- Returns the pawl of a winch's ratchet brake into the next tooth. Without it the load could fall, whichever way up the winch is mounted.
- Datum: the pawl's pivot axis, with 0° pointing to the ratchet's shaft.
- Post on the pivot: 12.6 mm across. Between the pawl's face and the housing, 6.7 mm of it is free.
- Pawl: 10 mm thick, pointing to 42.7° when engaged. Its straight back runs 9.5 mm from the pivot axis, as far as 17.5 mm along the pawl. Each tooth lifts it up to 10°, toward larger angles.
- Housing wall: flat between 54° and 101°, square to 115.5°; its plane passes 20.7 mm from the pivot. It has no hole or hook.
- Push wanted: at least 3 N on the pawl's back, 15 mm along.
- Up to eight strokes a second while cranking; damp air, no upkeep.
- Yearly need: 3,000.

There is a post to sit on and only 6.7 mm of height, so a torsion spring fits. I coil it from 1.2 mm wire of 301 stainless, which needs no plating in damp air.

**Coil.** About 3.6 turns at 1.4 mm pitch stand 6.3 mm high. The inside is 14.2 mm across, 0.8 mm clear of the post all round. Lifting the pawl winds the coil tighter, so it needs that clearance.

**Ends.** A straight 26.6 mm leg simply rests on the housing wall, which then needs no machining. The other end reaches 15 mm along the pawl and hooks 4.3 mm down its back, so it cannot slip off the face. From a level arm, the 2 mm bend into this hook would cut about 0.45 mm into the pawl's square edge. So the arm climbs 2 mm once it is clear of the coil, and the hook is 7 mm long: the bend then ends 0.3 mm above that edge.

**Force.** Fitted, the spring is wound up 35°. The model shows it so: it must be made with the wall leg pointing to 91°, not 56°, or it would not push at all. Counting its legs as 0.3 turn: 185 GPa × (1.2 mm)⁴ / (64 × 15.4 mm × 3.9) × 0.61 rad = 61 Nmm, or 4 N on the pawl.

The model, in build123d:

```python
"""Pawl spring, drawn as fitted, not free. The pivot axis is z, up from pawl to housing; z = 0 lies 0.7 mm above the pawl's face."""

from math import asin, atan2, cos, degrees, radians, sin, sqrt
from build123d import *

RATCHET_D = 61
RATCHET_ROOT = 53
PAWL_AT = 42
PAWL_EYE_R = 9.5
BITE_R = (RATCHET_D + RATCHET_ROOT) / 4
PAWL_ANGLE = degrees(asin(BITE_R / PAWL_AT))
WIRE, COIL_R, COIL_PITCH, COILS, HOOK_AT, HOOK_L, HOOK_R = 1.2, 7.7, 1.4, 3, 15, 7, 2
ARM_LEVEL, ARM_RISE = 5, 2  # level until clear of the coil, then up, so that the hook's bend clears the pawl's edge
WALL_LEG = 26.6
LEG_ANGLE = 56


def polar(r, angle):
    return r * cos(radians(angle)), r * sin(radians(angle))


HOOK_OFF = PAWL_EYE_R + WIRE / 2
HOOK_LEG = sqrt(HOOK_AT**2 + HOOK_OFF**2 - COIL_R**2)
COIL_FROM = LEG_ANGLE + 90
COIL_TO = PAWL_ANGLE + degrees(atan2(HOOK_OFF, HOOK_AT) - atan2(HOOK_LEG, COIL_R))
COIL_SWEEP = 360 * COILS + (COIL_TO - COIL_FROM) % 360
COIL_H = COIL_PITCH * COIL_SWEEP / 360
LEG_TIP = Vector(*polar(COIL_R, COIL_FROM), COIL_H) + Vector(polar(WALL_LEG, LEG_ANGLE))
ARM_KNEE = Vector(polar(COIL_R, COIL_TO)) + Vector(polar(ARM_LEVEL, COIL_TO + 90))
HOOK_TIP = Vector(HOOK_AT, HOOK_OFF, ARM_RISE - HOOK_L).rotate(Axis.Z, PAWL_ANGLE)

with BuildLine() as path:
    coil = add(Helix(COIL_PITCH, COIL_H, COIL_R, lefthand=True, mode=Mode.PRIVATE).rotate(Axis.Z, COIL_TO)).edge()
    leg = Line(LEG_TIP, coil @ 1)
    hook = FilletPolyline(coil @ 0, ARM_KNEE, (HOOK_TIP.X, HOOK_TIP.Y, ARM_RISE), HOOK_TIP, radius=HOOK_R)
with BuildPart() as spring:
    with BuildSketch(Plane(LEG_TIP, z_dir=leg % 0)):
        Circle(WIRE / 2)
    sweep(path=path.line, transition=Transition.TRANSFORMED)

result = spring.part
```
